Fitters set the end play of a grinder's upright lift screw with a hook spanner on an M15 x 1 locknut, 25 mm across and 5 mm high, and the spanner has to reach it. The nut presses, through a 1 mm tab washer, toward a thrust bearing of 15 mm bore and 28 mm outside diameter, whose upper face lies 5 mm below the rim of a 40 mm recess in the column's cap. What is missing is the part between bearing and tab washer, which slips over the screw's 15 mm thread, turns with the screw and passes on up to 400 N; we need 500 a year.

With the tab washer straight on the bearing, 4 of the nut's 5 mm would sit below the rim, where a hook spanner cannot get at its slots. A plain ring 4 mm thick cures that: 4 + 1 = 5 mm brings the nut's lower face level with the rim.

The ring is turned from free-cutting steel bar, since it is a small, simple part and lightly loaded. Its bore is 15.25 mm, which slides over the M15 thread without catching. The outside is 24 mm, just inside the 25 mm nut and within the bearing's 28 mm, so it bears on steel at both faces and stays clear of the recess.

The edges are broken by 0.3 mm. That leaves 233 mm² of flat face, and 400 N / 233 mm² = 1.7 N/mm², so it needs no hardening.

The model, in FreeCAD:

```python
"""Thrust spacer. Raises the lift screw's locknut above the cap, where a hook spanner reaches it"""

import FreeCAD as App
import Part
from FreeCAD import Vector

THRUST_SPACER_D = 24
THRUST_SPACER_BORE = 15.25
THRUST_SPACER_T = 4
RING_EDGE = 0.3


def turned(profile):
    """A profile of (radius, z) points, revolved about z."""
    points = [Vector(r, 0, z) for r, z in profile]
    face = Part.Face(Part.makePolygon(points + points[:1]))
    return face.revolve(Vector(0, 0, 0), Vector(0, 0, 1), 360)


def ring(outside, inside, z0, z1, edge):
    """A sleeve with broken edges."""
    r, b = outside / 2, inside / 2
    hollow = [(b + edge, z1), (b, z1 - edge), (b, z0 + edge), (b + edge, z0)]
    return turned([(r - edge, z0), (r, z0 + edge), (r, z1 - edge), (r - edge, z1), *hollow])


spacer = ring(THRUST_SPACER_D, THRUST_SPACER_BORE, 0, THRUST_SPACER_T, RING_EDGE)

result = spacer
Part.show(result)
```
